Two doors close a control cabinet made of 2 mm sheet steel. Each door is 748 mm wide, weighs about 7 kg and hangs on two hinges 300 mm apart, on the outer front edge of the cabinet's side wall. A hinge is a 6 mm pin, 60 mm long, through two equal barrels, one on the wall and one on the door. The pin is pressed into the upper barrel and turns in the lower. Design one barrel to serve in all these places; it may stand up to 15 mm proud of the wall. The cabinet is painted, and 200 barrels are used a year.

A door's weight acts 379 mm from the hinge line, which lies 5 mm outside the door's edge, so it pulls at each hinge with only 70 x 379 / 300 = 88 N. Strength hardly matters here; welding to thin sheet and alignment do.

The barrel is a 30 mm length of 10 mm round bar in S235, bored through at 6 mm. Two of them fill the 60 mm pin. The wall round the bore is 2 mm, the same as the sheet that it is welded to, so both heat alike. It stands 10 mm proud.

The bore is drilled at 5.8 mm and reamed to the 6 mm drawn after welding and painting, since the seam's heat would pull a finished 6 mm hole out of round, and a coat of 0.05 mm would use up the 0.1 mm of play in which the pin turns. One bore size does for both duties, because the pin itself has a thicker half that grips and a 5.9 mm half that turns. With no left or right version, the same piece fits wall and door.

CAD program (FreeCAD, mm):

```python
"""Hinge knuckle."""

import FreeCAD as App
import Part
from FreeCAD import Vector

KNUCKLE = 30
KNUCKLE_D = 10

d = KNUCKLE_D
bore = 6
length = KNUCKLE

result = Part.makeCylinder(d / 2, length).cut(Part.makeCylinder(bore / 2, length))
Part.show(result)
```
